- Holds the fixed half of a flooded propeller motor in the middle of a duct, and leads its cables out.
- Datum: shaft axis; z forward, with z = 0 facing a 70 mm hub that turns 1 mm behind.
- Motor tube: 28 mm spigot, with a 44 mm flange from z 10 to 14 and three 3.5 mm screws on an 18 mm radius.
- Nose cone: 70 mm across, seated at z 14, with two screws on a 29 mm radius. A notch in its top, 31 mm wide, slopes 45° forward from a radius of 17 mm and leaves room for the leads and their cover.
- Duct: front edge at z 17. Four pockets at 45° to the vertical, 12.6 mm wide, reach a radius of 74 mm; screws enter from outside at z 7.
- Three 7 mm leads, 7.8 mm apart, leave the winding at z -2, 19.5 mm above the axis, sloping 45° forward. They must arrive 115 mm above the axis at z 38, through a notch 31 mm wide, and must not pull on the winding.
- Thrust 180 N; motor torque 6 N m at peak; salt water; 100 a year.

A hub, four arms and a curved hollow fin in one piece would need a costly mould. Sintered PA12 makes them without one, and it does not corrode.

The hub is 70 mm across and 14 mm long, flush with the nose cone. The arms are 13 mm deep along the axis, where thrust bends them, and only 6 mm thick across the flow. Each takes 45 N at 39 mm from the hub: 1.76 N m on 128 mm³ is 14 MPa. The peak torque pushes each foot sideways with 20 N, which is 0.79 N m on 63 mm³, or 13 MPa; together that is about half of sintered nylon's strength. Their feet, 12 mm wide, end at a radius of 73.9 mm and take the duct's screws.

The fin leaves at 45°, as the leads do, then turns straight up and passes ahead of the duct. Inside is a way of 8 x 24 mm for three leads side by side. Potting poured into it grips them, so a tug on the cable stops there.

CAD program (CadQuery, mm):

```python
"""Stator base; x points up, z forward. Its fin covers the motor leads; polyurethane potting in it grips them and keeps any pull off the winding."""

import math
import cadquery as cq

PILOT = {3.5: 2.8, 4.8: 3.9}  # for screws that cut their own thread
BRACKET_H = 23
HUB_R = 35
BASE_L = 14
ARM_R = 74
ARM_W = 12
NOZZLE_PAD_TOP = 92
TUBE_FLANGE = (44, 4)
TUBE_SPIGOT = 28
TUBE_SCREW_R = 18
NOSE_SCREW_R = 29
LEAD_FROM = (19.5, -2)
LEAD_R = 22
FIN_Z = 38
LEAD_FIN = (17, 30, 8.4)
LEAD_WAY = (8, 24, 3.9)

ARM_ANGLES = (45, 135, 225, 315)
FIN_PATH = [(LEAD_FROM[0] - 4, LEAD_FROM[1] - 4), (LEAD_FROM[0] + FIN_Z - LEAD_FROM[1], FIN_Z), (NOZZLE_PAD_TOP + BRACKET_H, FIN_Z)]  # (radius, z)


def fin_way(section):
    """From the winding at 45 degrees, then straight up through the notch."""
    length, width, radius = section
    start, (x, z), end = FIN_PATH
    run = LEAD_R * math.tan(math.radians(45 / 2))
    leg = run * math.sqrt(0.5)
    path = (
        cq.Workplane("XZ")
        .moveTo(*start)
        .lineTo(x - leg, z - leg)
        .tangentArcPoint((x + run, z), relative=False)
        .lineTo(*end)
    )
    profile = cq.Sketch().rect(length, width).vertices().fillet(radius)
    plane = cq.Plane(origin=(start[0], 0, start[1]), xDir=(1, 0, -1), normal=(1, 0, 1))
    return cq.Workplane(plane).placeSketch(profile).sweep(path)


# One arm, along x
rod_from, rod_to = HUB_R - 2, ARM_R - 10
pad_from, pad_to = ARM_R - 13, ARM_R - 0.1
rod = (
    cq.Workplane("XY")
    .box(rod_to - rod_from, 6, BASE_L - 1, centered=(False, True, False))
    .edges("|X")
    .fillet(2.9)
    .translate((rod_from, 0, 0.5))
)
pad = (
    cq.Workplane("XY")
    .box(pad_to - pad_from, ARM_W, BASE_L, centered=(False, True, False))
    .edges("|X")
    .fillet(1)
    .translate((pad_from, 0, 0))
)
arm_screw = cq.Workplane("YZ", origin=(ARM_R, 0, BASE_L / 2)).circle(PILOT[3.5] / 2).extrude(-11.5)
arm = rod.union(pad).cut(arm_screw)

# The fin stops at the back of the hub
below = cq.Workplane("XY").box(100, 100, 50, centered=(True, True, False)).translate((0, 0, -50))
fin = fin_way(LEAD_FIN).cut(below)

base = cq.Workplane("XY").circle(HUB_R).extrude(BASE_L).union(fin)
for angle in ARM_ANGLES:
    base = base.union(arm.rotate((0, 0, 0), (0, 0, 1), angle))

base = (
    base.copyWorkplane(cq.Workplane("XY", origin=(0, 0, BASE_L)))
    .pushPoints([(0, 0)])
    .hole(TUBE_SPIGOT + 0.3, BASE_L)
    .pushPoints([(0, 0)])
    .hole(TUBE_FLANGE[0] + 0.8, TUBE_FLANGE[1])
    .polarArray(TUBE_SCREW_R, 60, 360, 3)
    .hole(PILOT[3.5], BASE_L)
    .polarArray(NOSE_SCREW_R, 90, 360, 2)
    .hole(PILOT[3.5], BASE_L)
    .cut(fin_way(LEAD_WAY))
)

result = base
```
